Behind a 482.6 mm rack panel, one or two circuit boards need a carrier that stays with the panel when it is drawn out. Sizes are from the panel's middle and its rear face.

- The panel is 3 mm aluminium, at least 132 high. The carrier is joined to it for good.
- It passes a rack opening 450.6 wide. Another instrument sits directly above, at a pitch of 133.35. Cables run 185 behind the panel.
- Boards: 190 x 100 x 1.6, centred 105 left and right, 122 behind the panel.
- Each board stands on six press-in standoffs, 10 high, with 7.14 barrels: 0 and ±88 from its middle, 79 and 150 behind the panel.
- Plugs enter from the rear, over 170 of each board's width and up to 15 above it.
- Controls reach 32 behind the panel; wiring is tied down behind them.
- Two per machine, 50 a year.

The carrier hangs from the panel alone, so it must be light and stiff where the two meet. I fold a tray from 1.5 mm 5052 aluminium, which bends well and welds to the aluminium panel. It is cut by laser, and painted grey.

The two sides and the back are 110 high. The sides meet the panel over their full height, which holds the floor square to it. The top stays open, so boards and wiring are fitted from above.

Outside it measures 447.6 across, 1.5 clear of the rack opening on each side, and 175 deep, which leaves 10 to the cables behind.

The boards stand close to the back wall, so 72 mm stays free behind the panel for controls and wiring. A window of 184 x 20 behind each board lets the plugs in. Twelve 7.1 holes take the standoffs with 0.04 of press. Both board places are always cut, so one tray serves instruments with one board or two.

CAD program (build123d, mm):

```python
"""Wide chassis, drawn upside down: the floor's underside is z = 0, and the walls stand toward -z. The panel's rear face is y = 0, and the back lies toward -y."""

from math import hypot
from build123d import *

RACK_W = 482.6
CHASSIS_D, CHASSIS_H, CHASSIS_T, CHASSIS_IN = 175, 110, 1.5, 17.5
BOARD_W = 190
BOARD_D = 100
BOARD_Z = 10
BOARD_OFFSET = 105
BOARD_Y = CHASSIS_D - 2 * CHASSIS_T - BOARD_D / 2
BOARD_HOLES, BOARD_STANDOFF_D, PLUG_WINDOW_H = [(x, y) for x in (-88, 0, 88) for y in (-43, 28)], 7.1, 20
X, Y, Z = Vector(1, 0, 0), Vector(0, 1, 0), Vector(0, 0, 1)


def corners(w, h, at=(0, 0), r=0):
    return [(at[0] + i * w / 2, at[1] + j * h / 2, r)[: 3 if r else 2] for i, j in ((-1, -1), (1, -1), (1, 1), (-1, 1))]


CUT = Mode.SUBTRACT
SKETCH_PLANES = {"x": (Plane.YZ, X), "y": (Plane.XZ, Y), "z": (Plane.XY, Z)}


def outline(points, plane=Plane.XY):
    """A sketch through (u, v) corners; a third number rounds that corner."""
    with BuildSketch(plane) as sketch:
        Polygon(*[p[:2] for p in points], align=None)
        for radius in sorted({p[2] for p in points if len(p) == 3}):
            fillet([corner for corner in sketch.vertices() if any(p[2:] == (radius,) and hypot(corner.X - p[0], corner.Y - p[1]) < 1e-4 for p in points)], radius)
    return sketch.sketch


def sketch_plane(axis, at):
    plane, way = SKETCH_PLANES[axis]
    return Plane(way * at, x_dir=plane.x_dir, z_dir=plane.z_dir)


def prism(points, start, end, axis="z", mode=Mode.ADD):
    """Extrudes an outline along an axis. Points are (y, z) along x, (x, z) along y and (x, y) along z."""
    extrude(outline(points, sketch_plane(axis, start)), end - start, dir=SKETCH_PLANES[axis][1], mode=mode)


def boss(d, start, end, at=((0, 0),), axis="z", mode=Mode.ADD):
    with BuildSketch(sketch_plane(axis, start)) as sketch:
        with Locations(*at):
            Circle(d / 2)
    extrude(sketch.sketch, end - start, dir=SKETCH_PLANES[axis][1], mode=mode)


def holes(d, start, end, at=((0, 0),), axis="z"):
    boss(d, start, end, at, axis, CUT)


def fold(p, q, depth, t):
    """Folds a flange toward -z on the edge p to q of a sheet that lies from z = -t to 0, left of the edge. Inside radius t."""
    p, q = Vector(*p), Vector(*q)
    along = (q - p).normalized()
    with BuildSketch(Plane(p, x_dir=along.cross(Z), z_dir=-along)) as section:
        with BuildLine():
            CenterArc((0, -2 * t), 2 * t, 0, 90)
            Line((0, 0), (0, -t))
            CenterArc((0, -2 * t), t, 0, 90)
            Polyline((t, -2 * t), (t, -depth), (2 * t, -depth), (2 * t, -2 * t))
        make_face()
    extrude(section.sketch, (q - p).length, dir=along)


def tray(points, t, depths):
    """A flat of anticlockwise corners, with a flange of the given depth on each edge (0: none)."""
    prism(points, -t, 0)
    for p, q, depth in zip(points, points[1:] + points[:1], depths):
        if depth:
            fold(p[:2], q[:2], depth, t)


width = RACK_W
boards = (-BOARD_OFFSET, BOARD_OFFSET)

half, deep = width / 2 - CHASSIS_IN - 2 * CHASSIS_T, CHASSIS_D - 2 * CHASSIS_T
with BuildPart() as part:
    tray([(-half, -deep), (half, -deep), (half, 0), (-half, 0)], CHASSIS_T, (CHASSIS_H, CHASSIS_H, 0, CHASSIS_H))
    for u in boards:
        holes(BOARD_STANDOFF_D, -CHASSIS_T, 0, [(u + x, -BOARD_Y - y) for x, y in BOARD_HOLES])
        prism(corners(BOARD_W - 6, PLUG_WINDOW_H, (u, -BOARD_Z - PLUG_WINDOW_H / 2), 3), -CHASSIS_D, -deep, "y", CUT)

result = part.part
```
